Each leg of a drone's landing gear needs a fitting that joins it to the flat underside of the deck. The leg is a 30 mm tube that leans 20.9 degrees from vertical. Take as datum the point where its axis meets the deck: the tube ends 28 below, measured along the axis, and has a 5.5 mm cross hole at 54, square to the plane of the lean.

In the deck, four M5 screws come down on a 21 mm radius, two on the line of the lean and two square to it, and reach 9 below its face. A hard landing brings about 1.3 kN along the leg and an estimated 100 N m where it enters the fitting. It works outdoors on wet ground, the workshop can't weld aluminium, and 200 are needed a year.

With no weld to rely on, the fitting is one piece of 6061, turned about the leg's axis. Its top is then milled at 20.9 degrees on an angle plate, so it lies flat under the deck.

The boss is 62 across, wide enough for the screws. It reaches 24 below the datum, which still leaves 12 at the thin edge of the slant and metal under the deepest thread. The four M5 threads stand square to the slanted face and are 10.5 deep.

Below it, a 40 mm sleeve holds 48 of the leg in a 30.2 bore, with 0.1 a side for adhesive. Two flats, 38 apart, seat the cross bolt's head and nut. Even at the bolt hole, 100 N m gives under 30 MPa.

CAD program (build123d, mm):

```python
"""Leg socket."""

import math
from functools import cache
from build123d import *

LEAD_IN = 0.8
LEG_D = 30
LEG_SPREAD = 0.27
LEG_BORE = LEG_D + 0.2
LEG_BOSS, LEG_SLEEVE, LEG_SEAT, LEG_BOLT, LEG_SCREW_R = (62, 24), (40, 38, 76), 28, 54, 21
LEG_LEAN = math.degrees(math.atan(LEG_SPREAD * math.sqrt(2)))
THREAD = {3: (0.5, 3.4, 5.5, 2.5, 5.5, 4.5), 4: (0.7, 4.5, 7, 3, 7, 5), 5: (0.8, 5.5, 8.5, 4, 8, 6.2),
          6: (1, 6.6, 10, 5, 10, 7), 8: (1.25, 9, 13, 6, 13, 9.5), 10: (1.5, 11, 16, 8, 16, 11.4)}
Y = Vector(0, 1, 0)
Z = Vector(0, 0, 1)
DOWN = (Align.CENTER, Align.CENTER, Align.MAX)


def facing(point, way):
    return Location(Plane(Vector(point), z_dir=way))


def hole(points, out, d, depth, lead=0):
    """Holes from the face that looks along out, with a lead-in."""
    with Locations(*[facing(p, out) for p in points]):
        Cylinder(d / 2, depth, align=DOWN, mode=Mode.SUBTRACT)
        if lead:
            Cone(d / 2 - lead, d / 2 + lead, 2 * lead, align=DOWN, mode=Mode.SUBTRACT)


def clear(points, out, m, depth):
    hole(points, out, THREAD[m][1], depth)


def tapped(points, out, m, depth):
    """Blind threads, drilled three pitches deeper."""
    pitch = THREAD[m][0]
    hole(points, out, m, depth)
    hole(points, out, round(m - pitch + 0.01, 1), depth + 3 * pitch)


def socket_face():
    """The leg socket's slanted face, which lies under the deck."""
    return Plane.XY.rotated((0, LEG_LEAN, 0))


@cache
def make_leg_socket():
    """The leg runs down -z."""
    d, flats, length = LEG_SLEEVE
    with BuildPart() as socket:
        Cylinder(LEG_BOSS[0] / 2, 2 * LEG_BOSS[1])
        split(bisect_by=socket_face(), keep=Keep.BOTTOM)
        with BuildSketch(Plane.XY.offset(-LEG_BOSS[1])):
            Circle(d / 2)
            Rectangle(d + 2, flats, mode=Mode.INTERSECT)
        extrude(amount=LEG_BOSS[1] - length)
        hole([(0, 0, -length)], -Z, LEG_BORE, length - LEG_SEAT, LEAD_IN)
        clear([(0, flats / 2, -LEG_BOLT)], Y, 5, flats)
        tapped([socket_face().from_local_coords(Vector(LEG_SCREW_R, 0, 0).rotate(Axis.Z, a)) for a in range(0, 360, 90)], socket_face().z_dir, 5, 10.5)
    return socket.part


result = make_leg_socket()
```
